- Plate under a robot's plastic deck. It carries camera head and mast, and lifts off with them.
- Datum: robot's middle, y rearward.
- Posts with 10 mm pilots, M6 from above: (±145, -250), (±110, 240).
- Head's neck, on top at (0, -200): 48 mm spigot, three M5 from below on an 84 mm circle, one toward -x.
- Its drive, below: M4 from above at (21, -200±21), (-41, -200±12); 4 mm dowels (-26, -200±16); M4 posts (34, -200±15).
- Board, below: M3, 52 mm square about (72, -170).
- Mast (0, 130): 30 mm cable bore, four M6 on the diagonals of a 96 mm circle.
- Antennas: 16 mm studs, (±150, 150).
- Leave free: cable entry (40, -105); screw heads at (±81, -119), ahead of y = -276, and within x = ±56 behind y = 219.
- Loads: head 40 N, mast 40 N, further sensors 50 N anywhere.
- 100 a year.

Most neighbours need threads or a true seat, so I take 6.35 mm 6061-T6 plate: the M6 mast screws find their thread in it without nuts. Laser cutting suits 100 a year.

The body is 244 mm wide and runs from y = -264 to 254. Ears reach out to the front posts and the antennas. A window 120 mm wide frees the cable entry, and a notch 150 mm wide frees the rear screw heads. Beside the window two strips of 62 mm remain. With the sensors at mid-span they bend with about 9 N m together, or 11 MPa.

Neck and drive must share an axis. The 48 mm bore and the dowels' places are therefore milled in one set-up after the laser. One dowel has a round hole and the other a slot along y, so they fix the position without fighting each other. The drive's screws are countersunk 0.2 mm below the face, because the neck stands on them. The post holes are 10.6 mm, loose enough to drop over the pilots.

The model, in FreeCAD:

```python
"""Roof. Carries the head, the mast, the antennas and the deck; with four screws out, all of it lifts off."""

import math
import FreeCAD as App
import Part
from FreeCAD import Vector

SIDES = (1, -1)  # the robot's left, then its right
ENDS = (-1, 1)  # front, then rear
CLEAR = {3: 3.4, 4: 4.5, 5: 5.5, 6: 6.6, 8: 9}  # clearance holes, ISO 273 medium
SINK, FLUSH = 2.24, 0.2  # a countersunk head across, in screw diameters, ISO 10642, and how far it lies under the face
SLAB = 6.35
DOWEL_D = 4  # ISO 2338 m6
DOWEL_SLOT = 5  # a worm bracket's second dowel stands in a slot
POSTS = [(x * side, y) for x, y in ((145, -250), (110, 240)) for side in SIDES]
POST_PILOT = (10, 6)
AXIS_BOARD_HOLES = (52, 52)
ROOF_W, ROOF_ENDS, ROOF_WINDOW, ROOF_NOTCH = 244, (-264, 254), (120, -125, 55), (150, 195)
HEAD_Y, MAST_Y = -200, 130
PLINTH_PCD = 230
ANTENNAS = [(150 * side, 150) for side in SIDES]
ROOF_EARS = [(*POSTS[0], 28), (*ANTENNAS[0], 32)]  # what each pair of ears reaches to, and its width
CABLE_HOLE = 30
PAN_BOARD_AT = (72, -170)
MAST_PCD = 96
MODULE = 0.8
WHEEL_TEETH = 50
WORM_PITCH_D = 12
CENTRES = (MODULE * WHEEL_TEETH + WORM_PITCH_D) / 2
BRACKET_SCREWS = [(-21, 21), (21, 21), (-12, -41), (12, -41)]
BRACKET_DOWELS = [(16 * side, -CENTRES) for side in SIDES]
CAPSULE_POSTS = [(15 * side, 34) for side in SIDES]
NECK_SPIGOT = 48
NECK_PCD = 84


def circle(diameter, count, start=0):
    """Points at even steps on a pitch circle."""
    return [(diameter / 2 * math.cos(a), diameter / 2 * math.sin(a)) for a in (math.radians(start + 360 * k / count) for k in range(count))]


def grid(width, length):
    return [(side * width / 2, end * length / 2) for end in ENDS for side in SIDES]


def block(width, y_min, y_max):
    """A block as thick as the slab, centred on x = 0."""
    return Part.makeBox(width, y_max - y_min, SLAB, Vector(-width / 2, y_min, 0))


def hole(diameter, x, y):
    return Part.makeCylinder(diameter / 2, SLAB + 2, Vector(x, y, -1))


MAST_BOLTS = [(x, MAST_Y + y) for x, y in circle(MAST_PCD, 4, 45)]
# the pan bracket hangs under the roof, its x along the robot's y
PAN_BRACKET_SCREWS, PAN_DOWELS, CAPSULE_TAPS = ([(y, HEAD_Y + x) for x, y in places] for places in (BRACKET_SCREWS, BRACKET_DOWELS, CAPSULE_POSTS))
NECK_SCREWS = [(x, HEAD_Y + y) for x, y in circle(NECK_PCD, 3, 180)]
ROOF_TAPS = {
    6: MAST_BOLTS,
    4: CAPSULE_TAPS,
    3: [(PAN_BOARD_AT[0] + x, PAN_BOARD_AT[1] + y) for x, y in grid(*AXIS_BOARD_HOLES)],
}

front, rear = ROOF_ENDS
ears = [block(2 * x + width, y - width / 2, y + width / 2) for x, y, width in ROOF_EARS]
roof = block(ROOF_W, front, rear).multiFuse(ears).removeSplitter()
roof = roof.cut(block(ROOF_NOTCH[0], ROOF_NOTCH[1], rear + 10))
roof = roof.cut(block(*ROOF_WINDOW)).removeSplitter()
roof = roof.Solids[0]
roof = roof.makeFillet(10, [e for e in roof.Edges if e.BoundBox.ZLength > SLAB / 2])

holes = [hole(NECK_SPIGOT, 0, HEAD_Y), hole(CABLE_HOLE, 0, MAST_Y)]
holes += [hole(12, x, HEAD_Y + y) for x, y in circle(PLINTH_PCD, 4, 45)[:2]]
for d, places in ROOF_TAPS.items():
    holes += [hole(d, x, y) for x, y in places]
holes += [hole(POST_PILOT[0] + 0.6, x, y) for x, y in POSTS]
holes += [hole(CLEAR[5], x, y) for x, y in NECK_SCREWS]
holes.append(hole(DOWEL_D, *PAN_DOWELS[0]))
holes += [hole(16.5, x, y) for x, y in ANTENNAS]

sink_r = 4 * SINK / 2 + FLUSH
for x, y in PAN_BRACKET_SCREWS:
    holes.append(hole(CLEAR[4], x, y))
    holes.append(Part.makeCone(0, sink_r, sink_r, Vector(x, y, SLAB - sink_r)))  # 90 degrees

x, y = PAN_DOWELS[1]
r, half = DOWEL_D / 2, (DOWEL_SLOT - DOWEL_D) / 2
a, b = Vector(x + r, y - half, -1), Vector(x + r, y + half, -1)
c, d = Vector(x - r, y + half, -1), Vector(x - r, y - half, -1)
slot = Part.Wire([
    Part.LineSegment(a, b).toShape(),
    Part.Arc(b, Vector(x, y + half + r, -1), c).toShape(),
    Part.LineSegment(c, d).toShape(),
    Part.Arc(d, Vector(x, y - half - r, -1), a).toShape(),
])
holes.append(Part.Face(slot).extrude(Vector(0, 0, SLAB + 2)))

result = roof.cut(holes)
Part.show(result)
```
